- Base of a sensor boom on the roof of a truck's control box. It also holds a small obstacle lidar, which hangs in front of the box.
- Zero: front edge of the roof, on the middle line; the roof is 187 deep. All in mm.
- The boom is a sheet-metal channel, open below, 134 wide inside. This part is welded between its sides.
- The roof has M6 nuts at x ±48, 20 and 150 behind the edge, and a Ø30 cable hole 85 behind it.
- Above that hole, four M5 screws on a 70 square hold another lidar to the boom's top. They are fitted from below, once this part is welded in.
- Obstacle lidar: 0.13 kg, flange 100 x 74 and 6 thick, centred 65 ahead of the edge; two M4 x 12 screws at x ±42, cable in the middle.
- 300 a year.

Everything here lies in one plane, so a flat laser-cut plate will do. It is 134 wide, to fit the channel, and 307 long: from the roof's rear edge to 120 ahead of the front one, which covers the hanging lidar's flange.

The M4 x 12 screws set the thickness. They pass 6 of flange and have 6 left, so a 6 mm plate takes them in its own thread. S235 welds well to the boom's sheet.

An opening of 88 x 96 with rounded corners sits over the roof's cable hole. Through it a fitter reaches the four M5 screws overhead, and the cables pass down. Four 6.6 holes take the roof screws, and a Ø14 hole passes the obstacle lidar's cable. The edges of the outline, of the opening and of the Ø14 hole are broken by 0.3: left as cut, those of the hole could chafe the cable.

The model, in build123d:

```python
"""Boom foot. The roof's front edge lies at y = 155 and its top at z = 1848; y runs to the rear."""

import math
from build123d import *

BOX_Z = (1478, 1848)
BOOM_HALF, BOOM_Y, BOOM_Z, BOOM_T = 70, (-92, 342), (1854, 1973), 3
BOOM_SCREWS = [(x, y) for x in (-48, 48) for y in (175, 305)]
LIDAR_Y = 240
GUARD_Y = 90
EDGE_BREAK = 0.3  # brushed onto the cut edges of outer plates that are too large to tumble
CUT = Mode.SUBTRACT
X, Y, Z = Vector(1, 0, 0), Vector(0, 1, 0), Vector(0, 0, 1)
AXES = {"X": X, "Y": Y, "Z": Z}


def both(half):
    return -half, half


def across(axis, at):
    return {"X": Plane.YZ.offset(at), "Y": Plane.XZ.offset(-at), "Z": Plane.XY.offset(at)}[axis]


def face_of(turns):
    """Lines from turn to turn; a turn is one point, or the three points of an arc."""
    edges = []
    for turn, following in zip(turns, turns[1:] + turns[:1]):
        if len(turn) == 3:
            edges.append(Edge.make_three_point_arc(*turn))
        if (turn[-1] - following[0]).length > 1e-6:
            edges.append(Edge.make_line(turn[-1], following[0]))
    return Face(Wire(edges))


def outline(corners):
    """A face through corners (u, v), or (u, v, radius) where they are rounded."""
    points, turns = [Vector(c[0], c[1]) for c in corners], []
    for k, corner in enumerate(corners):
        p = points[k]
        if len(corner) == 2:
            turns.append((p,))
            continue
        back, on = (points[k - 1] - p).normalized(), (points[(k + 1) % len(points)] - p).normalized()
        half, r = math.radians(back.get_angle(on)) / 2, corner[2]
        turns.append((p + back * r / math.tan(half), p + (back + on).normalized() * (r / math.sin(half) - r), p + on * r / math.tan(half)))
    return face_of(turns)


def rounded(u, v, radius):
    return outline([(u[0], v[0], radius), (u[1], v[0], radius), (u[1], v[1], radius), (u[0], v[1], radius)])


def prism(face, axis, span, mode=Mode.ADD):
    extrude(across(axis, span[0]) * face, amount=span[1] - span[0], dir=AXES[axis], mode=mode)


def block(x, y, z, mode=Mode.ADD):
    with Locations((sum(x) / 2, sum(y) / 2, sum(z) / 2)):
        Box(abs(x[1] - x[0]), abs(y[1] - y[0]), abs(z[1] - z[0]), mode=mode)


def pegs(d, centres, axis, span, mode=Mode.ADD):
    with Locations(*[across(axis, sum(span) / 2).location * Pos(u, v) for u, v in centres]):
        Cylinder(d / 2, abs(span[1] - span[0]), mode=mode)


def holes(d, centres, axis, span):
    pegs(d, centres, axis, span, CUT)


def break_edges(plate, t, size):
    """Chamfers the cut edges of sheet t thick on both faces; round holes under 10 across, for screws, stay as they are. With size 0 it stays as cut."""
    if not size:
        return
    normals = {}
    for face in plate.faces():
        for edge in face.edges():
            normals.setdefault(edge, []).append(face.normal_at(edge @ 0.5))
    square = [e for e, n in normals.items() if n[0].get_angle(n[-1]) > 45]
    chamfer([e for e in square if abs(e.length - t) > 0.001 and not (e.is_closed and e.radius < 5)], size)


GUARD_SCREWS = [(x, GUARD_Y) for x in both(42)]
edge = EDGE_BREAK

plate = (BOX_Z[1], BOOM_Z[0])
with BuildPart() as foot:
    block(both(BOOM_HALF - BOOM_T), (GUARD_Y - 55, BOOM_Y[1]), plate)
    prism(rounded(both(44), (LIDAR_Y - 48, LIDAR_Y + 48), 8), "Z", plate, CUT)
    holes(6.6, BOOM_SCREWS, "Z", plate)
    holes(4, GUARD_SCREWS, "Z", plate)
    holes(14, [(0, GUARD_Y)], "Z", plate)
    break_edges(foot, plate[1] - plate[0], edge)

result = foot.part
```
